Please design one flange that serves both halves of a joint, 240 a year. The lower one goes on a fixed column, a tube 159 mm outside with a 7.5 mm wall. The upper one goes on a bearing housing, also 159 mm outside, whose end is reduced to 145.6 mm. That end passes right through its own flange and 8 mm into the other, to centre the two. On both tubes the 159 mm shoulder has to stop 14 mm from the joint face.

The joint carries 4 kN m of bending from any side and must come apart for service. An air hose runs up past it, so stay inside 290 mm across.

Since both tubes are 159 mm outside, one shape turned over does for both. The bore is 146 mm, which gives the housing's end 0.4 mm of play, since the weld will shrink the bore a little. From the back, a socket 160 mm across and 6 mm deep locates the tube and stops it 14 mm from the joint face. Its mouth has a 4 mm chamfer as a weld groove.

Eight M16 bolts on a 220 mm circle carry the moment. The worst one sees 4 x 4,000,000 / (8 x 220) = 9.1 kN. Its lever to the tube's skin is 30.5 mm, and even on the 14 mm under the socket, without counting the weld, that bends the flange at about 140 MPa. S235, 20 mm thick, will do. The outside is 280 mm.

Blanks are laser cut from plate and turned from both sides. The joint face is finished and the holes drilled after welding, which would pull both out of true.

The part in OpenSCAD (millimetres):

```openscad
// Slew flange.

$fn = 240;

CLEAR_16 = 17.5;
POST_D = 159;
SLEW_FLANGE_D = 280;
SLEW_FLANGE_T = 20;
SLEW_BOLT_CIRCLE = 220;
SLEW_SPIGOT_D = 146;
SLEW_SOCKET_D = POST_D + 1;  // locates a flange on its tube for welding
SLEW_SOCKET_DEPTH = 6;
WELD_CHAMFER = 4;  // the groove of a butt or socket weld
SLEW_BOLTS = 8;
EDGE_CHAMFER = 1;
eps = 0.1;

module ring(diameter, count, start = 0) {
    for (k = [0 : count - 1])
        rotate([0, 0, start + 360 / count * k])
            translate([diameter / 2, 0, 0])
                children();
}

SLEW_SHOULDER = SLEW_FLANGE_T - SLEW_SOCKET_DEPTH;

// The section of the turned piece, as (radius, z).
module half_section() {
    spigot_r = SLEW_SPIGOT_D / 2;
    flange_r = SLEW_FLANGE_D / 2;
    socket_r = SLEW_SOCKET_D / 2;
    c = EDGE_CHAMFER;

    polygon([
        [spigot_r, c],
        [spigot_r + c, 0],
        [flange_r - c, 0],
        [flange_r, c],
        [flange_r, SLEW_FLANGE_T - c],
        [flange_r - c, SLEW_FLANGE_T],
        [socket_r + WELD_CHAMFER, SLEW_FLANGE_T],
        [socket_r, SLEW_FLANGE_T - WELD_CHAMFER],
        [socket_r, SLEW_SHOULDER],
        [spigot_r + c, SLEW_SHOULDER],
        [spigot_r, SLEW_SHOULDER - c]
    ]);
}

module flange() {
    difference() {
        rotate_extrude()
            half_section();
        ring(SLEW_BOLT_CIRCLE, SLEW_BOLTS)
            translate([0, 0, -eps])
                cylinder(d = CLEAR_16, h = SLEW_FLANGE_T + 2 * eps);
    }
}

flange();
```
